At the elbow of a robot arm this body holds the joint's drive and joins it to the upper arm; it sees up to 87 N m, and 100 are needed a year. The datum is the centre of its output face, z into the body along the joint axis and x toward the upper arm. The drive goes in from the output face: 72 mm across up to z = 44, then a 55 mm register with nothing wider behind it, ending at z = 100, and twelve M3 screws on a 64 mm circle reach z = 51.5. The upper arm ends in a 59.9 mm spigot, 11.7 long, from a 70 mm shoulder at x = 56 on the line z = 45, with eight radial M4 threads 6 mm from the shoulder; a 77 mm lid with three M2.5 screws on a 66 mm circle closes the back, and three thin leads run from there to the upper arm.

Two hollow cylinders meet at right angles here, with a ring inside one of them. Sand casting in A356 forms that with cores. At 100 a year a die would not pay back, and from solid most of the metal would become chips.

The drum is 86 mm across with 4 mm walls. An 8 mm ring inside carries the drive: its 55 mm bore centres the register, and the M3 screws get 7.5 mm of thread, 2.5 diameters, because cast aluminium is soft. At 87 N m each screw takes 227 N. Behind the ring the neck opens into the drum, which gives the leads their way.

The neck's socket is 60 mm in bore and 70 outside, with countersunk holes for the M4 screws. Even there the stress stays below 10 MPa, so casting sets the walls, not strength.

The back face slants by 10°. Ring, mouth, socket and lid seat are machined after casting; the outside is painted.

CAD program (build123d, mm):

```python
"""Elbow housing."""

import math
from functools import cache
from types import SimpleNamespace as Sizes
from build123d import *

CLEAR = {2.5: 2.9, 3: 3.4, 4: 4.5, 5: 5.5, 6: 6.6, 8: 9}
SINK = 0.3  # countersunk heads lie this far under the surface
LEAD = 0.5  # lead-in chamfer
BOARD_T = 1.6
SLANT = 10
LIP_T = 6
DRUM_EDGE = 4
CAST_R = 2
BAND_SEAT = 1.2
CUP_WALL = 4
RING_SEAT = 4
READ_GAP = 1.5
TUBE_SEAT = 4.5
TUBE_PLAY = 1.2
RING_LIP = 1.3
EFFICIENCY = 0.7  # of a strain wave gear


def joint_sizes(**given):
    """A joint's sizes, with the stations along its axis: 0 is the housing's output face, +z leads to the lid."""
    s = Sizes(**given)
    s.cam_front, s.cam_rear, s.adapter_front = s.reducer_l - 10, s.reducer_l - 3, s.reducer_l - 1.5
    s.front_bearing = s.adapter_front + s.seal[1] + 0.5
    s.cup_front = s.reducer_l + s.adapter_t
    s.ring_front = s.cup_front + 3
    s.ring_rear = s.ring_front + s.ring_t
    s.stack_front = s.cup_front + s.winding + 3
    s.stack_rear = s.stack_front + s.stack
    s.rear_bearing = s.stack_rear + s.winding + 1
    s.boss, s.boss_rear = s.bearing[0] + 3.5, s.rear_bearing + s.bearing[1] + 1.2
    s.brake_front = s.rear_bearing + CUP_WALL
    s.brake_rear = s.brake_front + s.brake_t
    s.brake_seat = s.rear_bearing + s.brake_screw
    s.encoder_front = s.brake_rear + 0.5
    s.shaft_front, s.shaft_rear, s.nose = s.cam_front - 3, s.encoder_front + RING_SEAT, s.shaft - 2
    s.driver = s.shaft_rear + READ_GAP
    s.board_top = s.driver + BOARD_T
    s.output_ring = s.board_top + READ_GAP
    s.tube_rear = s.output_ring + TUBE_SEAT
    s.ring_top = s.tube_rear + TUBE_PLAY + RING_LIP
    s.lane = s.pole + 0.2  # from plug to plug in a socket
    s.rated = min(math.floor(s.motor_nm * s.ratio * EFFICIENCY), s.gear_mean)
    s.shaft_bore = s.liner = s.tube + 2  # the last is the hole for the output flange's grommet
    s.lid = s.drum - 9
    s.lid_pcd, s.lid_bore = s.lid - 11, s.lid - 18
    return s


TOP_SOCKET = Sizes(od=70, d=60, depth=12, m=4, n=8, screw=12, band=False)
ELBOW_SOCKET = Sizes(od=84, d=74, depth=11, m=4, n=6, screw=12, band=True)
MEDIUM = joint_sizes(name="Elbow", drum=86, length=98, wall=4, mouth=78, ring_t=8, socket=ELBOW_SOCKET, web=6,
                     gear="flangeless cup unit 20", reducer_d=72, reducer_l=38, pcd=64, bolts=(12, 3, 45), bolt_seat=6.5, out_d=51, out_t=11,
                     out_pcd=34, out_bolts=(12, 4, 12), pilot=22,
                     adapter_t=3, cup=55, motor=50, air_gap=36, rotor_bore=26, stack=18, winding=3.5, shaft=17, bearing=(26, 5),
                     bearing_no=6803, seal=(23, 3),
                     brake=48, brake_t=10, brake_pcd=42, brake_screw=12, encoder=33, tube=10, board=52, pole=4, port_l=16, port_r=17.5,
                     motor_nm=0.56, brake_nm=0.8, ratio=120, gear_nm=40, gear_mean=49, peak=87, amps=8,
                     supply="side-entry sockets with 2 mm contacts for 15 A, 30 A peak, 7.5 A fuse to the next joint",
                     grams=(470, 220, 70, 130, 52, 95, 35))
ELBOW_HOUSING = Sizes(name="Elbow housing", joint=MEDIUM, socket=TOP_SOCKET, neck_z=45, neck_l=56, blend=7)
UP, DOWN = (Align.CENTER, Align.CENTER, Align.MIN), (Align.CENTER, Align.CENTER, Align.MAX)
CUT = Mode.SUBTRACT


def section(points, plane=Plane.XZ):
    with BuildSketch(plane) as sketch:
        Polygon(*points, align=None)
    return sketch.sketch


def ring_points(inner, outer, z0, z1):
    return [(inner / 2, z0), (outer / 2, z0), (outer / 2, z1), (inner / 2, z1)]


def broken(points):
    """A half section from (diameter, z) corners; a third number chamfers that corner."""
    flat, out = [Vector(p[0] / 2, p[1]) for p in points], []
    for k, (p, here) in enumerate(zip(points, flat)):
        near = (flat[k - 1], flat[(k + 1) % len(flat)])
        out += [here + (q - here).normalized() * p[2] for q in near] if len(p) > 2 and p[2] else [here]
    return [(round(v.X, 4), round(v.Y, 4)) for v in out]


def turned(points):
    with BuildPart() as piece:
        revolve(section(points), Axis.Z)
    return piece.part


def facing(point, out, x=None):
    """The place of a hole or screw at a point of a face that looks along out."""
    return Plane(point, x_dir=x, z_dir=out).location


def polar(d, n, z=0, start=0, down=False):
    return [Rot(0, 0, start + 360 * k / n) * Pos(d / 2, 0, z) * Rot(180 * down, 0, 0) for k in range(n)]


def radial(d, n, z):
    return [Rot(0, 0, 360 * (k + 0.5) / n) * Pos(d / 2, 0, z) * Rot(0, 90, 0) for k in range(n)]


def bored(d, depth):
    with Locations((0, 0, LEAD)):
        Cylinder(d / 2, depth + LEAD, align=DOWN, mode=CUT)


@cache
def sink_shape(m, depth):
    rim, hole = 1.12 * m + SINK, CLEAR[m] / 2
    return turned([(0, LEAD), (rim + LEAD, LEAD), (hole, hole - rim), (hole, -depth), (0, -depth)])


def countersunk(m, depth):
    add(sink_shape(m, depth), mode=CUT)


def seat_d(socket):
    """The diameter that a socket's screws are sunk into."""
    return socket.od - 2 * BAND_SEAT * socket.band


def cut_socket(socket, end):
    """Bore, band seat and screw holes of a socket whose end face is at end, looking along its +z."""
    bore = [(0, 1), (socket.d / 2 + LEAD + 1, 1), (socket.d / 2, -LEAD), (socket.d / 2, -socket.depth), (0, -socket.depth)]
    with Locations(end):
        add(turned(bore), mode=CUT)
        if socket.band:
            add(turned(ring_points(seat_d(socket), socket.od + 10, -socket.depth, 1)), mode=CUT)
    with Locations(*[end * p for p in radial(seat_d(socket), socket.n, -socket.depth / 2)]):
        countersunk(socket.m, (seat_d(socket) - socket.d) / 2 + 1)


def lid_place(s):
    return Pos(0, 0, s.length) * Rot(0, -SLANT, 0)


def neck_end(h):
    return facing((h.neck_l, 0, h.neck_z), (1, 0, 0), (0, 0, 1))


def housing_skin(h, stock=0):
    s = h.joint
    with BuildPart() as skin:
        with Locations((0, 0, -stock)):
            Cylinder(s.drum / 2, 2 * s.length, align=UP, rotation=(0, 0, 180))
        split(bisect_by=Plane(lid_place(s)), keep=Keep.BOTTOM)
        fillet(skin.edges().filter_by(GeomType.ELLIPSE), DRUM_EDGE)
        with BuildSketch(Plane((0, 0, h.neck_z), (0, 0, -1), (1, 0, 0))):
            Circle(h.socket.od / 2)
        extrude(amount=h.neck_l + 10)
        fillet(skin.edges(Select.LAST).filter_by(GeomType.BSPLINE), h.blend)
        split(bisect_by=Plane.YZ.offset(h.neck_l + stock), keep=Keep.BOTTOM)
    return skin.part


def housing_room(h, stock=0, reach=5):
    """The hollow: the reducer's mouth, the ring that carries the drive, the motor's room and the neck."""
    s, k = h.joint, h.socket
    inner, seat = s.drum - 2 * s.wall, h.neck_l - k.depth
    with BuildPart() as neck:
        with Locations(neck_end(h)):
            add(turned(broken([(0, -h.neck_l), (k.d - 5, -h.neck_l), (k.d - 5, reach), (0, reach)])))
        Cylinder(s.drum / 2, s.ring_rear, align=UP, mode=CUT)
    with BuildPart() as room:
        with Locations((0, 0, s.ring_rear)):
            Cylinder(inner / 2, s.length, align=UP, rotation=(0, 0, 180))
        split(bisect_by=Plane(lid_place(s)).offset(-LIP_T), keep=Keep.BOTTOM)
        fillet(room.edges().filter_by(GeomType.LINE, reverse=True), CAST_R)
        with Locations(lid_place(s) * Pos(0, 0, -LIP_T - 1)):
            Cylinder(s.lid_bore / 2, LIP_T + 1 + reach, align=UP)
        mouth, bore, face = s.mouth - 2 * stock, s.cup - 2 * stock, s.ring_front - stock
        add(turned(broken([(0, -reach), (mouth, -reach), (mouth, face, stock), (bore, face, LEAD), (bore, s.ring_rear + 1), (0, s.ring_rear + 1)])))
        add(neck.part)
    return room.part


h = ELBOW_HOUSING

s = h.joint
with BuildPart() as casting:
    add(housing_skin(h))
    add(housing_room(h), mode=CUT)
    cut_socket(h.socket, neck_end(h))
    with Locations(*polar(s.pcd, s.bolts[0], s.ring_front, 180 / s.bolts[0], down=True)):
        bored(s.bolts[1], s.ring_t)
    with Locations(*[lid_place(s) * p for p in polar(s.lid_pcd, 3, start=60)]):
        bored(2.5, LIP_T)

result = casting.part
```
